Design the right side wall of a wooden toy robot. It joins the shell and carries a posable arm. Measure from the middle of its lower edge.

Requirements:
- Front and back panels, 2.5 mm thick, have inner faces 29 mm apart and slots of 2.42 × 5.92 mm at heights 5 and 37.
- The top plate, 2.5 mm thick, rests at 50.5, with notches for 6 mm tabs 8.5 mm either side of the middle.
- Two inner forks have tabs 2.5 mm wide and 6 mm high, 8.1 mm either side of the middle at height 12.4.
- The arm turns on a 9.4 mm wooden disc, 2.5 mm thick, at height 40.5. Its rim has 18 V-notches, 0.5 mm deep, with flanks 40° to the rim; one lies 3° above the rearward level.
- The arm must stay in any notch and let go at about 10 N mm, without added pieces.
- 50,000 a year, for indoor use.

Since no piece may be added, the wall itself has to be the arm's detent. Laser-cut plywood, 2.5 mm thick, can hold tabs, slots, bearing and spring in one outline.

The disc turns in a 9.6 mm hole. Beside it a tongue 1.5 mm wide is cut free by 1 mm slits, with its root 17 mm below the axis. A V-shaped nose with a 0.3 mm tip radius points at the pivot and enters the notch by about 0.4 mm. To let go, the tongue bends by that much. The strain at its root is 3 × 1.5 × 0.41 / (2 × 17²) = 0.3 percent, mild for plywood. The release torque remains to be tested.

One slit opens into the hole, so the two lips there are rounded to 0.3 mm and no notch catches on them. The outer tabs have 0.3 mm lead-ins, and the fork slots are 0.08 mm tight.

The part in CadQuery (millimetres):

```python
"""Right side."""

from math import atan, cos, degrees, radians, sin, tan
import cadquery as cq

PLY = 2.5
GRIP = 0.08  # slots are cut this much smaller than their tabs
LEAD = 0.3  # lead-in on tabs, pins and bores
TAB = 6
BODY_H = 50.5
BODY_D = 34
BODY_Z = 7  # lower edge of the panels above the floor
SIDE_TABS = (5, 37)  # above the lower edge
TOP_TAB_Y = 8.5
SHAFT_SLOT_W = 2.1  # of the winding shaft's slot, which is in the left wall only; here it helps to place the fork slots
INSIDE_D = BODY_D - 2 * PLY
SHOULDER_Z = 47.5
BUSH_D, SHOULDER_HOLE = 9.4, 9.6
DETENTS, DETENT_DEPTH, DETENT_FLANK = 18, 0.5, 40  # notches in the bush keep the arm where it is put
TONGUE_L, TONGUE_W, TONGUE_TIP, TONGUE_SLIT = 17, 1.5, 1.5, 1  # a leaf cut in each side; its nose lies in a notch, and lets go at about 10 N mm
NOSE_R = 0.3
RIGHT_RAISE = 37  # above level
NOSE_ANGLE = (90 - RIGHT_RAISE) % (180 / DETENTS)  # above the rearward level
TONGUE_X = SHOULDER_HOLE / 2 + TONGUE_W / 2  # its middle line, behind the shoulder
FOOT_L = 29
LEG_L = 25.2
THROW, GUIDE_UP = 1.4, 17  # 14 mm a cycle and 2.8 mm of lift; the legs swing under 5 degrees, so that the toy's rocking stays small
LEG_TILT = degrees(atan(THROW / GUIDE_UP))  # mid stride: the right toe and the left heel are down
LEG_Z = LEG_L * cos(radians(LEG_TILT)) + FOOT_L / 2 * sin(radians(LEG_TILT))  # the leg shaft above the floor
MAIN_MODULE, MODULE = 0.4, 0.3  # from the spring to the legs, and on to the escape wheel
PINION = 9
MAIN_TEETH = 36
LEG_ANGLE = 50


def polar(radius, angle):
    return cq.Vector(radius * cos(radians(angle)), radius * sin(radians(angle)))


def centres(teeth, module=MODULE):
    """From a wheel's shaft to its pinion's."""
    return module * (teeth + PINION) / 2


LEG_AT = cq.Vector(0, 0)
WIND_AT = LEG_AT - polar(centres(MAIN_TEETH, MAIN_MODULE), LEG_ANGLE)
WIND_Z = LEG_Z + WIND_AT.y
RETAINER_Y = -WIND_AT.x + (SHAFT_SLOT_W + PLY) / 2  # the fork slots, either side of the middle; in the left wall, the front fork's tab also shuts the shaft's slot


def detent(tip_r):
    """The wedge of the nose that lies in one of the shoulder's notches: on +x, pointing at the pivot."""
    tip, depth = BUSH_D / 2 - DETENT_DEPTH, 1.5 * DETENT_DEPTH
    half = depth / tan(radians(DETENT_FLANK))
    return (
        cq.Workplane("XY", origin=(0, 0, -PLY / 2))
        .polyline([(tip, 0), (tip + depth, -half), (tip + depth, half)])
        .close()
        .extrude(PLY)
        .edges("<X")
        .fillet(tip_r)
    )


ON_BASE = (True, False, True)
SHOULDER_Y = SHOULDER_Z - BODY_Z

# each bar makes a tab on both edges
side_tabs = (
    cq.Workplane("XY")
    .pushPoints([(0, height) for height in SIDE_TABS])
    .box(BODY_D, TAB, PLY)
    .edges("|Z")
    .chamfer(LEAD)
)
top_tabs = (
    cq.Workplane("XY")
    .pushPoints([(-TOP_TAB_Y, BODY_H), (TOP_TAB_Y, BODY_H)])
    .box(TAB, 2 * PLY, PLY)
    .edges("|Z")
    .chamfer(LEAD)
)
fork_slots = (
    cq.Workplane("XY")
    .pushPoints([(-RETAINER_Y, WIND_Z - BODY_Z), (RETAINER_Y, WIND_Z - BODY_Z)])
    .box(PLY - GRIP, TAB - GRIP, 2 * PLY)
)
shoulder_hole = (
    cq.Workplane("XY", origin=(0, SHOULDER_Y, -PLY))
    .circle(SHOULDER_HOLE / 2)
    .extrude(2 * PLY)
)

# the detent's tongue
tongue_root = cq.Workplane("XY", origin=(TONGUE_X, SHOULDER_Y - TONGUE_L, 0))
tongue_slit = tongue_root.box(
    TONGUE_W + 2 * TONGUE_SLIT, TONGUE_L + TONGUE_TIP + TONGUE_SLIT, 2 * PLY, centered=ON_BASE
)
tongue = tongue_root.box(TONGUE_W, TONGUE_L + TONGUE_TIP, PLY, centered=ON_BASE)
nose = detent(NOSE_R).rotate((0, 0, 0), (0, 0, 1), NOSE_ANGLE).translate((0, SHOULDER_Y, 0))

lips = cq.selectors.BoxSelector(
    (0, SHOULDER_Y - SHOULDER_HOLE / 2, -PLY),
    (SHOULDER_HOLE / 2, SHOULDER_Y + SHOULDER_HOLE / 2, PLY),
)

side = (
    cq.Workplane("XY")
    .box(INSIDE_D, BODY_H, PLY, centered=ON_BASE)
    .union(side_tabs)
    .union(top_tabs)
    .cut(fork_slots)
    .cut(shoulder_hole)
    .cut(tongue_slit)
    .edges("|Z")
    .edges(lips)
    .fillet(NOSE_R)  # no notch catches on the hole's two lips
    .union(tongue)
    .union(nose)
)

result = side
```
